A vacuum box needs a solid door, opened by hand many times a day and hung on one side.

From the middle of the door, seen from outside with the hinges on the left:
- Seat: a flat steel collar, 340 × 400 mm outside, 300 × 360 mm inside. The door stands 1 mm off it when latched and is pressed onto it by the air.
- Seal: O-ring 428 × 7 mm, in the door, on a line 320 × 380 mm. It must not fall out when the door is open, yet come out by hand.
- Hinges: M5 screws at 116 and 147 mm left, 84.5 and 111.5 mm up and down, entering 9 mm.
- Latches: M5 screws at 151 and 167 mm right, 81 and 103 mm up and down, entering 8 mm. Their bases reach 174 mm right.
- Load: 12.3 kN inwards, 365 N outwards.
- As light as practical.
- 40 a year.

Lightness points to aluminium: in 6061-T6 the door weighs about 8.4 kg, against 25 kg for the same plate in stainless. It is milled from plate.

Strength doesn't set the thickness; at 22 mm the air causes only about 8 MPa. The latch screws do. Their blind holes are 13.5 mm deep, and the outer row overlaps the edge of the 5.2 mm seal groove behind it, which leaves 3.3 mm between. No hole goes through.

The groove is a dovetail, 11.5 mm wide at the floor with a 6.5 mm mouth, so the 7 mm cord is held. Its lips are rounded to 1 mm to spare the rubber. Against the collar the ring is squeezed 26%, and 11% when only latched. A 12 mm round entry at the top middle lets the cutter in and a pick under the ring.

The width of 350 mm supports the latch bases fully. The door is 414 mm high, with 20 mm corners.

The part in FreeCAD (millimetres):

```python
"""Door."""

import math

import FreeCAD as App
import Part
from FreeCAD import Vector

SEAL_R = 20
COLLAR_W = 340
COLLAR_H = 400
COLLAR_T = 20
DOOR_W, DOOR_H, DOOR_T, DOOR_R, DOOR_CHAMFER = 350, 414, 22, 20, 0.8
SEAL_W, SEAL_H = COLLAR_W - COLLAR_T, COLLAR_H - COLLAR_T
GROOVE_W, GROOVE_DEPTH, GROOVE_ANGLE, GROOVE_ENTRY = 11.5, 5.2, 60, 12  # dovetail, 26% squeeze at the stop
GROOVE_MOUTH, LIP_R = 6.5, 1  # between its rounded lips
HINGE_Y, HINGE_Z = 191, 98
LEAF_SCREWS = [(y, z) for y in (-44, -75) for z in (-13.5, 13.5)]
LATCH_Y = -179
LATCH_Z = 92
BASE_SCREWS = [(x, z) for x in (12, 28) for z in (-11, 11)]
TAPS = {4: (3.3, 0.7), 5: (4.2, 0.8), 6: (5, 1)}  # core drill, pitch
TAP_DEPTH, TAP_DRILLED = 11, 13.5  # blind, in door and collar
ORIGIN, X, Z = Vector(0, 0, 0), Vector(1, 0, 0), Vector(0, 0, 1)


def tapped_hole(d):
    thread = Part.makeCylinder(d / 2, TAP_DEPTH, ORIGIN, -Z)
    core = Part.makeCylinder(TAPS[d][0] / 2, TAP_DRILLED, ORIGIN, -Z)
    return thread.fuse(core).removeSplitter()


LEAF_HOLES = [(-HINGE_Y - y, s * HINGE_Z + z) for s in (1, -1) for y, z in LEAF_SCREWS]
BASE_HOLES = [(-LATCH_Y - x, s * LATCH_Z + z) for s in (1, -1) for x, z in BASE_SCREWS]


def seal_loop(section, width, height):
    """Sweeps a section round a seal line."""
    x, y = width / 2 - SEAL_R, height / 2 - SEAL_R
    start = section.translated(Vector(SEAL_R, 0, 0))
    pieces = []
    # each straight side, with the corner at its start
    for angle, cx, cy, length in (
        (0, x, y, 2 * y),
        (90, -x, y, 2 * x),
        (180, -x, -y, 2 * y),
        (270, x, -y, 2 * x),
    ):
        place = App.Placement(Vector(cx, cy, 0), App.Rotation(Z, angle)).toMatrix()
        pieces.append(start.extrude(Vector(0, -length, 0)).transformed(place))
        pieces.append(start.revolve(ORIGIN, Z, 90).transformed(place))
    return pieces[0].multiFuse(pieces[1:]).removeSplitter()


def lip(width, end=180):
    """The rounded lip of an opening, from the face to an angle on its circle."""
    centre = Vector(width / 2 + LIP_R, 0, LIP_R)
    points = []
    for angle in (270, (270 + end) / 2, end):
        a = math.radians(angle)
        points.append(centre + Vector(LIP_R * math.cos(a), 0, LIP_R * math.sin(a)))
    return Part.Arc(*points).toShape()


def line(a, b):
    return Part.LineSegment(a, b).toShape()


# the dovetail's flank meets the lip a little before the lip turns upright
flank = math.radians(GROOVE_ANGLE)
corner = Vector(GROOVE_W / 2, 0, GROOVE_DEPTH)
to_lip = Vector(GROOVE_MOUTH / 2 + LIP_R, 0, LIP_R) - corner
gap = to_lip.x * math.sin(flank) - to_lip.z * math.cos(flank)
lip_end = 90 + GROOVE_ANGLE + math.degrees(math.acos(gap / LIP_R))

mouth = lip(GROOVE_MOUTH, lip_end)
side = line(mouth.Vertexes[-1].Point, corner)
half_mouth = GROOVE_MOUTH / 2 + LIP_R
dovetail = Part.Face(Part.Wire([
    line(Vector(-half_mouth, 0, 0), Vector(half_mouth, 0, 0)),
    mouth,
    side,
    line(corner, Vector(-GROOVE_W / 2, 0, GROOVE_DEPTH)),
    side.mirror(ORIGIN, X),
    mouth.mirror(ORIGIN, X),
]))
groove = seal_loop(dovetail, SEAL_W, SEAL_H)

r = GROOVE_ENTRY / 2
entry_section = Part.Wire([
    line(ORIGIN, Vector(r + LIP_R, 0, 0)),
    lip(GROOVE_ENTRY),
    line(Vector(r, 0, LIP_R), Vector(r, 0, GROOVE_DEPTH)),
    line(Vector(r, 0, GROOVE_DEPTH), Vector(0, 0, GROOVE_DEPTH)),
    line(Vector(0, 0, GROOVE_DEPTH), ORIGIN),
])
entry = Part.Face(entry_section).revolve(ORIGIN, Z, 360)

part = Part.makeBox(DOOR_W, DOOR_H, DOOR_T, Vector(-DOOR_W / 2, -DOOR_H / 2, -DOOR_T))
part = part.makeFillet(DOOR_R, [e for e in part.Edges if e.BoundBox.ZLength > DOOR_T / 2])
part = part.makeChamfer(DOOR_CHAMFER, [e for e in part.Edges if e.BoundBox.ZLength < 0.1])
part = part.cut(groove.translated(Vector(0, 0, -DOOR_T)))
# the cutter enters here, and a pick lifts the seal
part = part.cut(entry.translated(Vector(0, SEAL_H / 2, -DOOR_T)))
hole = tapped_hole(5)
part = part.cut([hole.translated(Vector(x, y, 0)) for x, y in LEAF_HOLES + BASE_HOLES])

result = part.removeSplitter()
Part.show(result)
```
